- Job: finish the top of a robot's shaft guard, and guide a gripper's cable and air tubes into the hollow shaft below.
- Guard: a tube of Ø47 bore and 1.5 mm wall. It has three Ø3.1 holes, 3.5 mm below its end, at 40°, 160° and 280°, for M3 × 8 set screws.
- Shaft: Ø20 with a Ø14 bore. At its hard stop it ends 7 mm below the tube's end; in normal work it stays 5 mm lower.
- Lines: one 6 mm cable and two 6 mm tubes. They slide up and down with every stroke, 320 mm at up to 1.1 m/s, and mustn't chafe.
- The shaft may never jam against the part.
- Indoors, in view from above. Quantity: 1,000 a year.

Lines rub here at every stroke, so the material comes first: acetal is slippery, needs no grease and is gentle on cable jackets. At this volume a ring is turned from bar, without a mould.

The eye is Ø22, wider than the Ø20 shaft, so a shaft that overran would pass in and not strike. Both its edges are turned to a 3 mm radius, which leaves 1 mm of straight bore between them. Chamfers of 2 mm wouldn't be enough: each leaves two corners of 135°, on which the lines bend and rub at every stroke, so they can chafe.

The ring is 7 mm thick and fills the space above the shaft at its hard stop. Its outside is Ø46.8, 0.1 mm clear of the tube all round.

Three radial M3 threads, 9 mm deep, lie at mid-thickness, 3.5 mm below the top, and match the holes in the tube. The drilled holes stop about 2 mm short of the eye, so no screw can reach the lines.

The model, in CadQuery:

```python
"""Tube cap."""

import math
import cadquery as cq

PITCH = {3: 0.5, 4: 0.7, 5: 0.8, 6: 1, 8: 1.25}  # ISO metric coarse
POINT = 140  # drill point


def spaced(count, first=0):
    return [first + k * 360 / count for k in range(count)]


def slope(angle):
    return math.tan(math.radians(angle))


TUBE_D = 50
TUBE_WALL = 1.5
TUBE_CAP_T = 7
TUBE_SCREW_Z = 3.5
TUBE_BORE = TUBE_D - 2 * TUBE_WALL
TUBE_ANGLES = spaced(3, 280)
TUBE_CAP_EYE = 22  # sits right over the end of the raised shaft, and lets the tool's wires and air tubes slide into it
TUBE_CAP_ROUND = 3  # radius of the eye's two edges, on which the lines slide


def pilot_depth(d, depth):
    return depth + 2 * PITCH[d]


def pilot_d(d):
    return round(d - PITCH[d] + 0.01, 1)


def tap(mouth, z, d, depth):
    """A blind tapped hole that runs from x = mouth towards the axis."""
    r, core = d / 2, pilot_d(d) / 2
    pilot = pilot_depth(d, depth)
    end = pilot + core / slope(POINT / 2)
    return (
        cq.Workplane("XY", origin=(0, 0, z))
        .polyline([
            (mouth, 0),
            (mouth, r),
            (mouth - depth, r),
            (mouth - depth, core),
            (mouth - pilot, core),
            (mouth - end, 0),
        ])
        .close()
        .revolve(360, (0, 0, 0), (1, 0, 0))
    )


cap = (
    cq.Workplane("XY")
    .circle(TUBE_BORE / 2 - 0.1)
    .extrude(-TUBE_CAP_T)
    .faces("<Z").edges().chamfer(0.5)
    .faces(">Z").edges().chamfer(0.3)
    .faces(">Z").workplane().hole(TUBE_CAP_EYE)
    .edges("%CIRCLE").edges(cq.selectors.RadiusNthSelector(0))  # the eye's edges are the two smallest circles
    .fillet(TUBE_CAP_ROUND)
)

screw_hole = tap(TUBE_BORE / 2, -TUBE_SCREW_Z, 3, 9)
for angle in TUBE_ANGLES:
    cap = cap.cut(screw_hole.rotate((0, 0, 0), (0, 0, 1), angle))

result = cap
```
